To start a plasma, 4 kV pulses go to an electrode behind a ceramic window. This part insulates the electrode from the earthed metal round it and presses the window onto its seal. Measure outward along the axis from the window's outer face.

- Window: 25 mm across. It needs 540 N, spread over its rim.
- Electrode: a head 12 mm across and 3 mm thick lies on the window. Its stem is 8 mm across and ends at 28 mm; the last 4 mm has spanner flats, which must stay free.
- Recess in the metal block: 25.8 mm across, up to 12 mm.
- Retainer: a metal plate from 12 to 17 mm, with a 13 mm hole.
- Disc spring: 25 mm outside, 12.2 mm bore. It lies under the retainer, is 1.1 mm high when fitted and supplies the 540 N.

The block can reach 70 °C. The space is dry and outside the vacuum. Quantity: 400 a year.

The holder has to insulate 4 kV and stand a steady 540 N at up to 70 °C. PEEK does both, and turning from bar suits a round part at 400 a year.

The body is 25 mm across, like the window, and 10.9 mm long, which leaves exactly the spring's fitted 1.1 mm under the retainer. A pocket 12.2 mm across and 3 mm deep takes the electrode's head flush. Even if the ring outside it carries the whole load, 540 N over 374 mm² is 1.4 N/mm². Should the PEEK creep a little, the spring follows it.

A neck 12 mm across passes through spring and retainer. Round the 8.2 mm bore its wall is 1.9 mm thick, so the pulses put about 2.1 kV/mm across it. The neck is 13 mm long. It stands 6.9 mm out of the retainer, which lengthens the surface path to earth, and stops just short of the spanner flats.

The part in OpenSCAD (millimetres):

```openscad
// Electrode holder.
// z = 0 is the shoulder that the spring presses, and z points inward: the window's outer face is at z = HOLDER_L.
// BACK and WINDOW_X are the places of the block's outer face and the window's inner face, also counted inward.

$fn = 96;

BACK = -32;
WINDOW_X = -17;
WINDOW_D = 25;
WINDOW_T = 3;
ELECTRODE_D = 12;
ELECTRODE_T = 3;
STEM_D = 8;
NECK_D = 12;
NECK_L = 13;
HOLDER_PLAY = 0.2;
SPRING_H = 1.1;
HOLDER_L = WINDOW_X - WINDOW_T - BACK - SPRING_H;

eps = 0.01;

module disc(d, z0, z1) {
    translate([0, 0, z0])
        cylinder(d = d, h = z1 - z0);
}

difference() {
    union() {
        disc(NECK_D, -NECK_L, eps);
        disc(WINDOW_D, 0, HOLDER_L);
    }
    disc(ELECTRODE_D + HOLDER_PLAY, HOLDER_L - ELECTRODE_T, HOLDER_L + eps);
    disc(STEM_D + HOLDER_PLAY, -NECK_L - eps, HOLDER_L + eps);
}
```
